One pin joins a hoist's load chain to its handle. It crosses a steel keeper 40 mm in diameter through a reamed 6 mm hole, square to the keeper's axis and through its middle. There the chain's last link stands in a slot 6.5 mm wide. The link is of 5 mm wire, with 6.8 mm free inside its width. At proof load the chain pulls 3.1 kN. A coiled cable slides past outside, so nothing may reach more than 30 mm from the keeper's axis. The pin must not work out, yet a fitter must be able to draw it to change the chain. Make 2,000 a year.

The link's 6.8 mm inside width and the 6 mm hole fix the pin's size, so strength has to come from the steel: 42CrMo4, turned from heat-treated bar and zinc-plated.

The shank is 5.96 mm. In double shear, 3.1 kN over two sections of 27.9 mm² gives 56 N/mm². Taken as a beam across the 6.5 mm slot, it bends with 3.1 kN × 6.5 / 4 = 5.0 N m, or about 240 N/mm². Heat-treated bar of this size yields at several times that.

A head 11 mm across and 6 mm long stops it on one side. On the other, a groove 5 mm in diameter, just outside the keeper, takes a standard retaining clip that comes off with a screwdriver. The groove is outside the loaded length. The head ends 26 mm from the axis and the tail 23, both clear of the cable.

The part in CadQuery (millimetres):

```python
"""Keeper pin."""

import cadquery as cq

KEEPER_D = 40
KEEPER_PIN = [(5.96, -KEEPER_D / 2 - 3, KEEPER_D / 2), (11, KEEPER_D / 2, KEEPER_D / 2 + 6)]
KEEPER_PIN_GROOVE = (5, -KEEPER_D / 2 - 0.9, -KEEPER_D / 2 - 0.1)  # DIN 6799 5


def cylinder(d, start, end):
    return cq.Workplane("XY", origin=(0, 0, start)).circle(d / 2).extrude(end - start)


def groove(d, start, end):
    return (
        cq.Workplane("XY", origin=(0, 0, start))
        .circle(d / 2 + 20)
        .circle(d / 2)
        .extrude(end - start)
    )


edge = 0.5
shank, head = KEEPER_PIN
clip_groove = KEEPER_PIN_GROOVE

pin = (
    cylinder(*shank)
    .faces("<Z")
    .edges()
    .chamfer(edge)
    .union(cylinder(*head).edges("%CIRCLE").chamfer(edge))
    .cut(groove(*clip_groove))
)

result = pin
```
